Closing the underside of a drone's arm and rotor pod, this piece also carries a landing leg. The datum is the rotor axis at the pod's underside. The pod's lower edge is 5 mm up at 11.9 mm radius, with an inner bead of 10.8 mm radius at 5.5 mm. The arm's channel is 9.6 mm wide and runs 78 mm inboard; its lower edge slopes from 1.2 mm at 22 mm inboard to −4 mm at the end. Bosses with 1.1 mm holes stand in it at 41.7 and 63.4 mm and end 2.1 mm above that edge. An 8.5 mm motor lies from 12 to 32 mm inboard, its axis falling from 7.5 to 6.3 mm, and needs support from below and cooling air. A foam pad, 4 mm along the arm and 6 mm across, is squeezed to 0.8 mm between its middle and the cover. A spinning shaft head comes down to 1.8 mm. The shaft's gear wheel, 9.3 mm in radius, comes down to 3.7 mm, its hub, 2 mm in radius, to 2.3 mm, and the motor's pinion, which reaches in to it from 10.7 mm inboard, to 4.6 mm. The leg is a tube, 5.3 × 4.7 mm inside, centred 1 mm outboard of the axis, along its wider side, and turned 13.9° to the arm, clockwise seen from above; it may bring 1.6 N. The yearly number is 100,000.

A warm motor above and a leg below ask for a tough, heat-proof plastic, so the cover is moulded in nylon with a 0.65 mm wall. Behind the bowl's tabs it thickens to 1.9 mm at the rim, and may sink there.

The strip is 9.4 mm wide and slips between the channel's walls with 0.1 mm a side. Low ribs along its edges keep those walls apart. Two 1.4 mm screws hold it, sunk in wells 1.3 mm deep so that the heads do not stand out.

The bowl matches the pod's outline. Three tabs on its rim catch 0.2 mm behind the pod's bead and keep the bowl seated where no screw reaches. A low rib stiffens its floor and ends 1.15 mm up, below the turning shaft.

Two saddles carry the motor. Ten slots of 2.2 × 6.4 mm along the strip let the cooling air out.

A spigot 1.8 mm long is welded into the leg's tube by ultrasound. A plain one of 5.2 × 4.6 mm would be 0.05 mm clear on each side, with nothing to melt first, so the top 0.8 mm is 0.25 mm bigger a side and overlaps the tube by 0.2 mm. A slope below it centres the tube, and the slimmer tip leads it on. The welder's nest must hold the tube all round, or its thin wall would spread instead of melting. A solid spigot would make 2.95 mm of nylon with the floor and rib, which would sink or leave voids; a core of 3.6 × 3 mm hollows it from below, 1.8 mm deep, and leaves 1.15 mm above it and walls of 0.6 to 1.1 mm round it.

The model, in CadQuery:

```python
"""Rear left cover."""

import math
import cadquery as cq

ARM_WALL, COVER_WALL = 0.8, 0.65  # arms, covers and legs are all nylon, which bears the motors' heat and the crashes
DRAFT = 1.0
SEAM = 0.1
SMALL_CLEAR = 1.6
SMALL_HEAD = 3.0
HINGE = (28.0, 46.0, 24.0)  # where the pivot meets the top of the arm's root
POD = (109.0, 66.0, 16.5)
ROOT = (22.4, 12.0)  # top and bottom of the arm at its hinge
ARM_W = 11.2
ARM_H = 11.4
ARM_VENTS = 22.8  # two rows over the motor: from the rotor to the first
ARM_VENT_PITCH = 6.7
POD_R = 11.9
POD_FOOT_R = 10.2
POD_CREASE = 5.0
NECK_X, NECK_R = -10.9, 5.0  # where the cover's bowl takes over from the arm's walls; the blend between arm and pod
LEG = ((110.0, 66.0), (6.6, 6.0))  # top, section at the top
STOP_ALONG = 10.6
MOTOR_D = 8.5
MOTOR_L = 20.0
APEX_Z, SHAFT_ANGLE, MOTOR_FACE = 8.3, 86.5, 12.3  # where the two shafts' axes cross, and at what angle; from there to the motor
COVER_SEAT = 1.3  # the cover's screws are sunk so far
BEAD_R, BEAD_Z, BEAD, LIP_R = 10.8, 5.5, 0.2, 10.0  # the snap between pod and bowl: the pod's bead, how far the bowl's catches, and the inside of its tabs
TAB_GAP = (22, 122)  # between these angles, on each side, the bowl has no tab and keeps an even wall


def tan(degrees):
    return math.tan(math.radians(degrees))


def polar(r, degrees):
    return r * math.cos(math.radians(degrees)), r * math.sin(math.radians(degrees))


REACH = math.dist(HINGE[:2], POD[:2])
SWEEP = math.degrees(math.atan2(POD[1] - HINGE[1], POD[0] - HINGE[0]))
SHAFT_Z, SHAFT_X = polar(1, SHAFT_ANGLE)  # the direction of the motor's shaft
MOTOR_FRONT, MOTOR_MIDDLE, MOTOR_BACK = (
    (-d * SHAFT_X, APEX_Z - d * SHAFT_Z) for d in (MOTOR_FACE, MOTOR_FACE + MOTOR_L / 2, MOTOR_FACE + MOTOR_L)
)


def arm_bottom(x):
    x0, z0, x1, z1 = -REACH, ROOT[1] - POD[2], MOTOR_MIDDLE[0], MOTOR_MIDDLE[1] - ARM_H / 2
    return z0 + (z1 - z0) * (x - x0) / (x1 - x0)


def turned(*profile):
    """A solid of revolution about z, from (radius, z)."""
    return cq.Workplane("XZ").polyline(profile).close().revolve()


def rounded(width, depth, r, z):
    """A rounded rectangle at height z."""
    return cq.Sketch().rect(width, depth).vertices().fillet(r).moved(cq.Location(cq.Vector(0, 0, z)))


def neck(*levels):
    """The blend between arm and pod. Each level: its height, half the arm's width, and the pod's radius."""
    sections = []
    for z, half, radius in levels:
        reach, y = radius + NECK_R - 0.05, half + NECK_R - 0.05
        centre = cq.Vector(-math.sqrt(reach**2 - y**2), y, 0)
        on_arm, on_pod = cq.Vector(0, -1, 0), centre.normalized() * -1
        a, m, p = (centre + way * NECK_R for way in (on_arm, (on_arm + on_pod).normalized(), on_pod))
        sections.append(
            cq.Workplane(origin=(0, 0, z))
            .moveTo(a.x, a.y)
            .threePointArc((m.x, m.y), (p.x, p.y))
            .lineTo(p.x + 3, p.y - 0.5)
            .lineTo(p.x + 3, 0.5 - p.y)
            .lineTo(p.x, -p.y)
            .threePointArc((m.x, -m.y), (a.x, -a.y))
            .close()
            .val()
        )
    return cq.Workplane(obj=cq.Solid.makeLoft(sections, True))


def cover_strip(x0, x1, y0, y1, z0, z1):
    """A band in the channel's mouth, z0 to z1 above the arm's underside."""
    b0, b1 = arm_bottom(x0), arm_bottom(x1)
    return (
        cq.Workplane("XZ", origin=(0, y1, 0))
        .polyline([(x0, b0 + z0), (x1, b1 + z0), (x1, b1 + z1), (x0, b0 + z1)])
        .close()
        .extrude(y1 - y0)
    )


half, top, neck_r = ARM_W / 2 - ARM_WALL - SEAM, POD_CREASE - SEAM / 2, BEAD_R - 0.02
outer, inner = MOTOR_BACK[0] - 9.5, 20 - REACH  # the cover's screws
front, rear = MOTOR_FRONT[0] - 3, -ARM_VENTS - ARM_VENT_PITCH / 2  # the saddles; the second stands between two pairs of the vents in the arm's top

lip = [(BEAD_R + BEAD + 0.01, top), (neck_r, BEAD_Z - 0.2), (neck_r, BEAD_Z), (BEAD_R + BEAD, BEAD_Z + BEAD + 0.03), (BEAD_R + BEAD - 0.02, BEAD_Z + 0.4), (neck_r - 0.1, BEAD_Z + 1.1)]
body = (
    turned((0, 0), (POD_FOOT_R, 0), (POD_R - 0.03, top - 0.5), (POD_R, top), *lip, (0, lip[-1][1]))
    .edges("<Z")
    .fillet(1.0)
)
blend = neck((arm_bottom(NECK_X), ARM_W / 2 - 0.06, POD_R - 0.4), (top - 0.02, ARM_W / 2, POD_R - 0.02))
body = body.union(
    blend.intersect(cq.Workplane(origin=(NECK_X + 0.2, 0, 0)).box(-NECK_X - 0.2, 18, top, centered=(False, True, False)))
)
body = body.union(cover_strip(5.6 - REACH, NECK_X + 0.6, -half, half, 0, COVER_WALL))

# The bowl's inside, wider where it has no tabs
body = body.cut(turned((0, COVER_WALL), (POD_FOOT_R - 0.7, COVER_WALL), (LIP_R - 0.06, 1.6), (LIP_R, top + 2), (0, top + 2)))
wedge = [(0, 0), polar(25, TAB_GAP[0]), polar(25, TAB_GAP[1])]
lean = 9 * tan(DRAFT) / math.sin(math.radians(TAB_GAP[1] - TAB_GAP[0]) / 2)
gap = turned(
    (0, COVER_WALL + 0.05), (POD_FOOT_R - 0.62, COVER_WALL + 0.05), (POD_R - 0.78, POD_CREASE - 0.5),
    (POD_R - 0.75, top), (POD_R + 1, top), (POD_R + 1, 9), (0, 9),
).intersect(
    cq.Workplane()
    .polyline(wedge).close()
    .workplane(offset=9)
    .center(*polar(-lean, sum(TAB_GAP) / 2))
    .polyline(wedge).close()
    .loft(ruled=True)
)
body = body.cut(gap).cut(gap.mirror("XZ"))
body = body.cut(cover_strip(NECK_X - 1.5, -6, 0.3 - half, half - 0.3, COVER_WALL, 9))  # the pinion reaches into the pod here

# Saddles under the motor, ribs that lead the melt and keep the arm's walls apart, the screws' wells and the vents
motor = (
    cq.Workplane(cq.Plane(origin=(0, 0, APEX_Z), xDir=(0, 1, 0), normal=(SHAFT_X, 0, SHAFT_Z)))
    .circle(MOTOR_D / 2)
    .extrude(-40)
)
for x in (front, rear):
    z = arm_bottom(x) + 0.4
    grow = 2 * (APEX_Z - z) * tan(0.6)
    saddle = cq.Workplane(origin=(x, 0, z)).rect(ARM_WALL + grow, 4.8 + grow).extrude(APEX_Z - z, taper=0.6)
    body = body.union(saddle.cut(motor))

for y0, y1 in ((half - 0.85, half - 0.05), (0.05 - half, 0.85 - half)):
    body = body.union(cover_strip(STOP_ALONG + 2.5 - REACH, NECK_X - 1.6, y0, y1, 0.3, COVER_WALL + 0.7))
body = body.union(cq.Workplane(origin=(0, 0, COVER_WALL - 0.1)).rect(2 * LIP_R - 0.2, 2.8).extrude(0.6, taper=0.6))

for x in (outer, inner):
    seat = arm_bottom(x) + COVER_SEAT
    r, h = SMALL_HEAD / 2 + COVER_WALL, 1 + ARM_WALL
    well = cq.Solid.makeCone(r + h * tan(0.6), r, h, cq.Vector(x, 0, seat - 1), cq.Vector(0, 0, 1))
    body = (
        body.union(cq.Workplane(obj=well))
        .cut(cq.Workplane(origin=(x, 0, seat)).circle(SMALL_HEAD / 2).extrude(-3))
        .cut(cq.Workplane(origin=(x, 0, seat - 1)).circle(SMALL_CLEAR / 2).extrude(3))
    )

# Along the motor on both sides of its pad, and on to the root
pitch = 3.3
cover_vents = [
    front - 2.2,
    *(rear - 1.9 - pitch * k for k in range(3)),
    *(outer - 4.6 - pitch * k for k in range(int((outer - inner - 9) / pitch) + 1)),
    inner - 4.6,
    inner - 4.6 - pitch,
]
body = body.cut(
    cq.Workplane(origin=(0, 0, -5))
    .pushPoints([(x, 0) for x in cover_vents])
    .rect(2.2, 6.4)
    .extrude(APEX_Z + 5)
    .edges("|Z")
    .fillet(0.6)
)

# The spigot's top 0.8 overlaps the leg's tube by 0.2 a side, to melt in the weld; its tip stays clear of the tube, which narrows downward
w, t = (size / 2 - COVER_WALL - 0.05 for size in LEG[1])
tenon = (
    cq.Workplane()
    .placeSketch(*[
        rounded(2 * (w - by), 2 * (t - by), 0.7 - by, z)
        for z, by in ((-1.8, 0.18), (-1.0, 0.1), (-0.8, -0.17), (0.2, -0.27))
    ])
    .loft(ruled=True)
)
# hollows it from below, up to the bowl's floor
shrink = 1.9 * tan(DRAFT)
tenon_core = (
    cq.Workplane()
    .placeSketch(rounded(3.6, 3.0, 0.4, -1.9), rounded(3.6 - 2 * shrink, 3.0 - 2 * shrink, 0.4 - shrink, 0))
    .loft(ruled=True)
)
leg_top = (LEG[0][0] - POD[0], LEG[0][1] - POD[1], 0)
body = body.union(tenon.translate(leg_top).rotate((0, 0, 0), (0, 0, 1), -SWEEP))
body = body.cut(tenon_core.translate(leg_top).rotate((0, 0, 0), (0, 0, 1), -SWEEP))

result = body
```
